A drone's camera stage floats on soft silicone balls, so that rotor vibration stays out of the picture. Four small carriers, each on the end of a post, hold up those balls; 600 a year.

Take the carrier's upper face as zero. The post is 7 mm across, ends on that face and has an M3 thread in its end. Three balls stand round it, 12 mm high and 13 mm across. Each has a 7 mm neck and a 9.5 mm lip, which snap into a 2 mm plate. The floating plate above has its holes evenly spaced on a 12 mm radius round the post.

The camera's turning arm sweeps past 13 mm below zero. Sideways there is room for 45 mm across. In a hard landing the carrier takes about 11 N. Spray and soot reach it.

With 11 N shared by three balls at a 12 mm radius, strength hardly matters; thickness and hole size do. The balls snap into 2 mm plate, so the disc is 2 mm phenolic laminate, which is light and does not rust. It is routed from sheet, with no tooling to pay for.

Three 7 mm holes lie on the 12 mm radius, in line with those above, so the balls stand upright. That leaves 2 mm between each ball and the post. A 3.4 mm hole in the middle takes the post's screw.

The disc is 38 mm across. This leaves 3.5 mm of laminate outside each hole and carries the whole of each ball's lip. It stays well inside the 45 mm of room, and its underside is 11 mm above the turning arm.

The model, in CadQuery:

```python
"""Damper disc. Its underside is at z = 0; the upper face, the brief's zero, is at z = 2."""

import cadquery as cq

CLEAR = {2: 2.4, 2.5: 2.9, 3: 3.4, 4: 4.5}
PANEL_T = 2
BALL_NECK = 7
DISC_D = 38
BALL_RING = 12

result = (
    cq.Workplane("XY")
    .circle(DISC_D / 2)
    .circle(CLEAR[3] / 2)
    .polarArray(BALL_RING, 0, 360, 3)
    .circle(BALL_NECK / 2)
    .extrude(PANEL_T)
)
```
